- Carries a servo motor's rotor and drives the machine.
- Datum: motor mounting face, z = 0, positive outward.
- Output: 24 h6 to z = 58; key 8 x 7 x 40 centred at z = 33; M8 thread in the end.
- Front bearing 30 x 62 x 16, z = -18.5 to -2.5, held by a 1.5 mm circlip at its outer side.
- A later seal, 30 mm bore, runs at z = 1 to 6.
- Rotor core: bore 33.92 mm, z = -94.35 to -29.5, pressed on from the rear.
- Rear bearing 20 x 47 x 14, z = -117.5 to -103.5.
- Encoder hub: 1:10 taper, 9 mm at z = -131.5, 16 mm deep, drawn on by an M4 screw. The shaft passes a 15.8 mm hole at z = -127 to -124.
- Loads: 600 N across at z = 33, 150 N lengthwise, 19.1 N m; 5000 rpm.
- 6,000 a year.

C45 bar is turned from both ends, then journals and taper are ground between centres so that they run true to each other. The centres sit in 60° countersinks at the mouths of the tapped holes, 10 mm across at the M8 and 5.5 mm at the M4, whose end face is 6.9 mm across, so a 0.7 mm rim stays round it. With plain 0.25 mm chamfers at 45°, the centres would bear only on the edge of the first thread.

Diameters step down both ways from one 37 mm collar, so every part slides on from its own end. The collar's front face stops the front bearing, and its rear face stops the core.

The core seat is 34 mm, 0.08 mm over the bore, and knurled. Bearing journals are 0.01 mm over size for a firm press. Undercuts at the ground shoulders let the wheel run out and the rings seat fully.

The undercut behind the output end is 23.2 mm across. It sees 600 N x 26 mm = 15.6 N m, or 13 MPa, with 8 MPa of shear at peak torque: low for C45.

The taper is 15 mm long, so it stops 1 mm short of the hub's floor and seats on its cone alone.

CAD program (CadQuery, mm):

```python
"""Shaft."""

from math import radians, tan
import cadquery as cq

COVER_H, BARRIER_T, PLATE_T, HOUSING_L, FLANGE_T = 37.5, 3, 4, 111, 13
GASKET_T = 1
Z_BARRIER = COVER_H + GASKET_T
Z_PLATE = Z_BARRIER + BARRIER_T
Z_HOUSING = Z_PLATE + PLATE_T
Z_FACE = Z_HOUSING + HOUSING_L + FLANGE_T
FRONT_BEARING = (30, 62, 16)
REAR_BEARING = (20, 47, 14)
Z_FRONT_BEARING, Z_REAR_BEARING = Z_FACE - 18.5, Z_PLATE + 10.5
RECESS_DEPTH = 4
SHAFT_D, SHAFT_OUT, SHAFT_END_L = 24, 58, 51
KEY_W, KEY_H, KEY_L, KEY_DEPTH, KEY_BACK = 8, 7, 40, 4, 5
END_THREAD, TAIL_THREAD = 16, 10
END_CENTRE, TAIL_CENTRE = 10, 5.5  # across the mouths of the seats for the grinding centres
COLLAR_D, CORE_SEAT_D, REAR_SHOULDER_D, TAIL_SHOULDER_D = 37, 34, 26, 14
TAIL_D, TAIL_L, TAIL_TAPER, TAIL_NECK = 9, 15, 1 / 10, 2.5
CLIP_GROOVE_D, CLIP_T, JOURNAL_OVER = 28.6, 1.5, 0.01  # DIN 471, ISO k5
SHEET = 0.35
SHEETS = 171
STACK = SHEET * SHEETS
Z_STACK_TOP = Z_FACE - 32
Z_STACK = Z_STACK_TOP - STACK
RING_T = 2.5
SLEEVE_L = 4
FLEXURE_T = 0.3
Z_BASE = Z_PLATE - SLEEVE_L - FLEXURE_T
Z_HUB_TOP = Z_BASE + 0.8
THREADS = {2.5: (0.45, 2.05, 2.7), 3: (0.5, 2.5, 3.4), 4: (0.7, 3.3, 4.5), 5: (0.8, 4.2, 5.5), 6: (1, 5, 6.6), 8: (1.25, 6.8, 9)}


def shape(points):
    """A closed outline through (x, y) corners; a third number rounds that corner."""
    corners = [p[:2] for p in points]
    sketch = cq.Sketch().polygon([*corners, corners[0]])
    for x, y, *radius in points:
        if radius:
            sketch = sketch.reset().vertices(cq.selectors.NearestToPointSelector((x, y, 0))).fillet(radius[0])
    return sketch.reset()


def section(points):
    """An (r, z) outline, to be revolved about Z."""
    return cq.Workplane("XZ").placeSketch(shape(points))


def drill_depth(d, thread):
    return round(thread + (3 if d > 3 else 2) * THREADS[d][0], 1)


def tapped(d, thread, centre, point=140):
    """A tapped hole down from z = 0 with a 60 degree centre seat as its mouth; it ends in the drill's point."""
    core, depth = THREADS[d][1] / 2, drill_depth(d, thread)
    end = [(core, -thread), (core, -depth), (0, -depth - core / tan(radians(point / 2)))]
    outline = [(0, 0), (centre / 2, 0), (d / 2, (d - centre) / 2 / tan(radians(30))), (d / 2, -thread), *end]
    return section(outline).revolve(360, (0, 0, 0), (0, 1, 0))


BEARING_FLOOR = Z_FRONT_BEARING - Z_FACE
BEARING_LIP = BEARING_FLOOR + FRONT_BEARING[2]
TAIL_END, TAIL_TOP, TAIL_SHOULDER = (Z_HUB_TOP + z - Z_FACE for z in (-TAIL_L, 0, TAIL_NECK))
REAR_SHOULDER, CORE_SHOULDER = Z_REAR_BEARING + REAR_BEARING[2] - Z_FACE, Z_STACK_TOP + RING_T - Z_FACE
CORE_START, END_SHOULDER = Z_STACK - RING_T - 2.5 - Z_FACE, SHAFT_OUT - SHAFT_END_L
END_R, SEAL_R = SHAFT_D / 2 - 0.003, FRONT_BEARING[0] / 2 - 0.03  # ISO h6; h11 under the optional seal
FRONT_R, REAR_R = ((bearing[0] + JOURNAL_OVER) / 2 for bearing in (FRONT_BEARING, REAR_BEARING))


def taper(depth):
    """The radius of the tail, and of the hub's bore, at this depth in the hub."""
    return (TAIL_D - depth * TAIL_TAPER) / 2


def relief(r, z, way):
    """DIN 509 E undercut at a shoulder; way is the side that its journal lies on."""
    return [(r, z + 2.5 * way), (r - 0.4, z + 1.1 * way), (r - 0.4, z, 0.5)]


SHAFT_FRONT = [  # from the tip to the collar
    (END_R - 1, SHAFT_OUT), (END_R, SHAFT_OUT - 1), *relief(END_R, END_SHOULDER, 1), (SEAL_R - 0.4, END_SHOULDER), (SEAL_R, END_SHOULDER - 1),
    (SEAL_R, BEARING_LIP + 0.8), (FRONT_R, BEARING_LIP + 0.4), *relief(FRONT_R, BEARING_FLOOR, 1), (COLLAR_D / 2 - 0.5, BEARING_FLOOR), (COLLAR_D / 2, BEARING_FLOOR - 0.5)]
TAIL_CONE = [(taper(TAIL_L - 0.3), TAIL_END + 0.3), (taper(0), TAIL_TOP)]
SHAFT_REAR = [  # from the tail to the collar
    (taper(TAIL_L) - 0.3, TAIL_END), *TAIL_CONE, *relief(taper(0), TAIL_SHOULDER, -1)[1:], (TAIL_SHOULDER_D / 2, TAIL_SHOULDER),
    (TAIL_SHOULDER_D / 2, Z_PLATE + RECESS_DEPTH + 1 - Z_FACE, 1), (REAR_R - 0.5, Z_PLATE + RECESS_DEPTH + 3.5 - Z_FACE), (REAR_R - 0.5, REAR_SHOULDER - REAR_BEARING[2] - 1.5, 1),
    (REAR_R, REAR_SHOULDER - REAR_BEARING[2] - 0.3), *relief(REAR_R, REAR_SHOULDER, -1), (REAR_SHOULDER_D / 2, REAR_SHOULDER), (REAR_SHOULDER_D / 2, CORE_START, 1),
    (CORE_SEAT_D / 2 - 0.5, CORE_START), (CORE_SEAT_D / 2, CORE_START + 1.5), (CORE_SEAT_D / 2, CORE_SHOULDER - 1.4), (CORE_SEAT_D / 2 - 0.4, CORE_SHOULDER - 0.7),
    (CORE_SEAT_D / 2 - 0.4, CORE_SHOULDER, 0.5), (COLLAR_D / 2, CORE_SHOULDER)]
KEY_AT, KEYWAY_L, KEYWAY_W = SHAFT_OUT - KEY_BACK - KEY_L / 2, KEY_L + 0.2, KEY_W - 0.03  # ISO P9
CLIP_GROOVE_W = CLIP_T + 0.1

shaft = section([(0, SHAFT_OUT), *SHAFT_FRONT, *SHAFT_REAR[::-1], (0, TAIL_END)]).revolve(360, (0, 0, 0), (0, 1, 0))
clip_groove = cq.Workplane("XY", origin=(0, 0, BEARING_LIP)).circle(20).circle(CLIP_GROOVE_D / 2).extrude(CLIP_GROOVE_W)
keyway = (
    cq.Workplane("XZ")
    .workplane(offset=SHAFT_D / 2 - KEY_DEPTH)
    .center(0, KEY_AT)
    .slot2D(KEYWAY_L, KEYWAY_W, 90)
    .extrude(KEY_H)
)
end_hole = tapped(8, END_THREAD, END_CENTRE).translate((0, 0, SHAFT_OUT))
tail_hole = tapped(4, TAIL_THREAD, TAIL_CENTRE).rotate((0, 0, 0), (1, 0, 0), 180).translate((0, 0, TAIL_END))

result = shaft.cut(clip_groove).cut(keyway).cut(end_hole).cut(tail_hole)
```
